This is the body of a swivel snap hook for tethers; 300,000 are needed a year. It carries 355 N from a tie ring, up to 9 mm thick, to an eye that must turn on it with about 0.5 mm of end play.

Measure from the gate's hinge pin (2.7 mm diameter), with the shank's axis running through it. The eye's seat, 2.28 mm thick with a 5.8 mm hole, starts 19.7 mm along that axis. Behind it comes a washer, 1.52 mm thick with a 3.9 mm hole, which must be held for good.

The gate is a channel 5.4 mm wide inside. Closed, it points away from the eye, 25 degrees off the shank's line. Its slanted end runs from 27 mm along and 7.5 mm outward to 30.7 mm along and 2.6 mm outward, where two lips need a stop. Opened 35 degrees, the lips' outer face lies 2.8 mm from the pin, 12 degrees off the shank's line, and needs a second stop. The gate is then up to 6.8 mm deep.

The load sets the section. In 6.35 mm S355 wire with a bend of 12.9 mm centre-line radius, 355 N x 12.9 mm / 25.1 mm³ is 182 MPa, or about 235 with curvature and direct pull, against a yield of 355. Wire of 5 mm would pass yield.

The spine slopes 12 degrees, so the opened gate's lips land flat on it. The inside width of 19.5 mm takes the folded gate and a 10.3 mm opening.

Wire is bent in one plane, turned and drilled; dies coin the flat and the nose. The flat is 5.2 mm thick, 0.2 less than the gate's channel, and the wire bulges to 7.2 mm beside the 2.8 mm hinge hole. The nose ends in a wedge, 2 mm thick at its corner, that enters the channel and stops the lips.

A 5.3 mm journal, 2.78 mm long, gives the eye its 0.5 mm of play. The washer sits on the step to a 3.8 mm tenon, under a 6.8 mm riveted head.

CAD program (FreeCAD, mm):

```python
"""Hook. Origin at the kink, where the axes of shank and spine meet; shank along +x. The hinge pin is at x = -2."""

from math import atan2, cos, radians, sin, tan
import FreeCAD as App
import Part
from FreeCAD import Vector

WIRE = 6.35
SHANK = 17.7
SPINE, SPINE_ANGLE = 33.3, 12
BEND_R = 12.9
NOSE, NOSE_ANGLE = 7.5, 17
PIVOT = (-2, 0)
FLAT_SHANK, FLAT_SPINE, FLAT_R = 2.8, 10.2, 1.5
BULGE, BULGE_SPINE = 7.2, 7.5  # the coined flat spreads the wire
FLAT_T, PIVOT_HOLE = 5.2, 2.8
TONGUE_AT, TONGUE_R, TONGUE_ANGLE = 27.6, 0.4, 10
TONGUE_T, TONGUE_TAPER = 2, 20  # thin at its corner: a wedge that leads the gate to the middle
JOURNAL_D, TENON_D, END_PLAY = 5.3, 3.8, 0.5
HEAD_D, HEAD_RIM, HEAD_H = 6.8, 0.6, 1.4  # spun by an orbital peen: a press stroke would swell the journal fast in the eye
EYE_T = 2.28
WASHER_T = 1.52
GATE_ANGLE = 25
GATE_T = 0.91
BACK = 8.4
TIP, SCARF_ANGLE, SCARF_GAP = 27, 37, 0.15  # forced outward, the slanted tip bears on the nose's shoulders
LIP_FROM = 20.5
LIP_AT = 2.05
LIP_ANGLE = 2
BEND_ANGLE = SPINE_ANGLE + 180 + NOSE_ANGLE
JOURNAL = EYE_T + END_PLAY
WASHER_AT = SHANK + JOURNAL
HEAD_AT = WASHER_AT + WASHER_T
FLOOR = BACK - GATE_T
SPINE_DIR = Vector(cos(radians(SPINE_ANGLE)), -sin(radians(SPINE_ANGLE)), 0)
X, Y, Z = Vector(1, 0, 0), Vector(0, 1, 0), Vector(0, 0, 1)


def spine_plane(at):
    """The plane square to the spine, so far along it from the kink."""
    across = Vector(-SPINE_DIR.y, SPINE_DIR.x, 0)
    return App.Placement(SPINE_DIR * at, App.Rotation(across, Z, SPINE_DIR, "ZXY"))


def scarf(depth, gap=0):
    """A point of the slant between gate and nose, on the gate's axes."""
    return Vector(-TIP - gap - (FLOOR - depth) * tan(radians(SCARF_ANGLE)), -depth, 0)


def lip_meet(start, direction):
    """Where a line meets the inner face of the lips, on the gate's axes."""
    normal = Vector(sin(radians(LIP_ANGLE)), cos(radians(LIP_ANGLE)), 0)
    lip = Vector(-LIP_FROM, -LIP_AT, 0)
    return start + direction * (((lip - start).dot(normal) - GATE_T) / direction.dot(normal))


def nose_lines():
    """The tongue's outline and the shoulder beside it, on the gate's axes, from the outside inward."""
    outer = Vector(-TONGUE_AT, -BACK, 0)
    corner = lip_meet(outer, Vector(-sin(radians(TONGUE_ANGLE)), cos(radians(TONGUE_ANGLE)), 0))
    inner = scarf(0, SCARF_GAP)
    lip_end = lip_meet(inner, scarf(FLOOR, SCARF_GAP) - inner)
    return [outer, corner, lip_end, inner], [scarf(BACK + GATE_T, SCARF_GAP), inner]


def gate_prism(points):
    """A prism through the whole wire, on the gate's axes."""
    outline = [point - Z * WIRE for point in [*points, points[0]]]
    return Part.Face(Part.makePolygon(outline)).extrude(Z * (2 * WIRE))


def gate_place(body):
    """Bring a body from the gate's axes to the hook's."""
    return body.rotated(Vector(), Z, GATE_ANGLE).translated(Vector(*PIVOT, 0))


def journal():
    """The shank's end: journal for the eye, tenon for the washer, riveted head."""
    rise = HEAD_H - HEAD_RIM
    dome_r = ((HEAD_D / 2) ** 2 + rise**2) / (2 * rise)
    half = atan2(rise, HEAD_D / 2)
    top = HEAD_AT + HEAD_H
    points = [
        Vector(SHANK, 0, 0),
        Vector(SHANK, JOURNAL_D / 2, 0),
        Vector(WASHER_AT, JOURNAL_D / 2, 0),
        Vector(WASHER_AT, TENON_D / 2, 0),
        Vector(HEAD_AT, TENON_D / 2, 0),
        Vector(HEAD_AT, HEAD_D / 2, 0),
        Vector(HEAD_AT + HEAD_RIM, HEAD_D / 2, 0),
    ]
    dome_mid = Vector(top - dome_r * (1 - cos(half)), dome_r * sin(half), 0)
    dome_top = Vector(top, 0, 0)
    dome = Part.Arc(points[-1], dome_mid, dome_top).toShape()
    axis = Part.makeLine(dome_top, points[0])
    profile = Part.Wire([*Part.makePolygon(points).Edges, dome, axis])
    return Part.Face(profile).revolve(Vector(), X, 360)


tongue, shoulder = nose_lines()
throat = [Vector(-LIP_FROM, -BACK - GATE_T, 0), Vector(-LIP_FROM, 0, 0)]

shank_plane = App.Placement(Vector(FLAT_SHANK, 0, 0), App.Rotation(Y, Z, X, "ZXY"))
hook = Part.makeCylinder(WIRE / 2, SHANK - FLAT_SHANK)
hook.Placement = shank_plane

# Bulge at the kink
sections = []
for plane, width in (
    (shank_plane, WIRE),
    (spine_plane(PIVOT[0]), BULGE),
    (spine_plane(-BULGE_SPINE), WIRE),
):
    section = Part.Wire(Part.Ellipse(Vector(), width / 2, WIRE / 2).toShape())
    section.Placement = plane
    sections.append(section)
hook = hook.fuse(Part.makeLoft(sections, True))

# Spine, bend and nose
bend_mid, bend_end = (
    Vector(-SPINE - BEND_R * sin(radians(angle)), -BEND_R + BEND_R * cos(radians(angle)), 0)
    for angle in (BEND_ANGLE / 2, BEND_ANGLE)
)
nose_dir = Vector(cos(radians(BEND_ANGLE - 180)), sin(radians(BEND_ANGLE - 180)), 0)
turn = App.Rotation(Z, -SPINE_ANGLE)
spine_start, bend_start, bend_mid, bend_end, nose_end = (
    turn.multVec(point)
    for point in (
        Vector(-BULGE_SPINE, 0, 0),
        Vector(-SPINE, 0, 0),
        bend_mid,
        bend_end,
        bend_end + nose_dir * NOSE,
    )
)
path = Part.Wire([
    Part.makeLine(spine_start, bend_start),
    Part.Arc(bend_start, bend_mid, bend_end).toShape(),
    Part.makeLine(bend_end, nose_end),
])
profile = Part.Wire(Part.makeCircle(WIRE / 2))
profile.Placement = spine_plane(-BULGE_SPINE)
hook = hook.fuse(path.makePipeShell([profile], True, False))

# Flat for the gate's ears, square to the shank at one end and to the spine at the other
slab = Part.makeBox(FLAT_SPINE, 2 * WIRE, WIRE, Vector(-FLAT_SPINE / 2, -WIRE, -WIRE / 2))
slab = slab.makeFillet(FLAT_R, [edge for edge in slab.Edges if edge.BoundBox.YLength > WIRE])
for angle, middle in ((0, FLAT_SHANK - FLAT_SPINE / 2), (-SPINE_ANGLE, -FLAT_SPINE / 2)):
    for side in (-1, 1):
        place = Vector(middle, 0, side * (FLAT_T + WIRE) / 2)
        hook = hook.cut(slab.translated(place).rotated(Vector(), Z, angle))
hook = hook.cut(Part.makeCylinder(PIVOT_HOLE / 2, 2 * WIRE, Vector(*PIVOT, -WIRE)))

# Nose: the tapered tongue enters the gate's tip, and the gate's lips close on its inner edge
corner = tongue[1]
waste = gate_prism([*tongue[::-1], *throat])
corner_edge = min(waste.Edges, key=lambda e: e.CenterOfMass.distanceToPoint(corner))
waste = waste.makeFillet(TONGUE_R, [corner_edge])
hook = hook.cut(gate_place(waste))
taper = tan(radians(TONGUE_TAPER))
edge = corner.x + TONGUE_T / 2 / taper  # where the tongue's flanks would meet
wedge = Part.Face(Part.makePolygon([
    Vector(edge, 1, 0),
    Vector(edge - TIP, 1, TIP * taper),
    Vector(edge - TIP, 1, -TIP * taper),
    Vector(edge, 1, 0),
])).extrude(Vector(0, -2 * BACK, 0))
cheeks = gate_prism([*shoulder[::-1], *throat]).cut(wedge)
hook = hook.cut(gate_place(cheeks))

hook = hook.fuse(journal())

result = hook.removeSplitter()
Part.show(result)
```
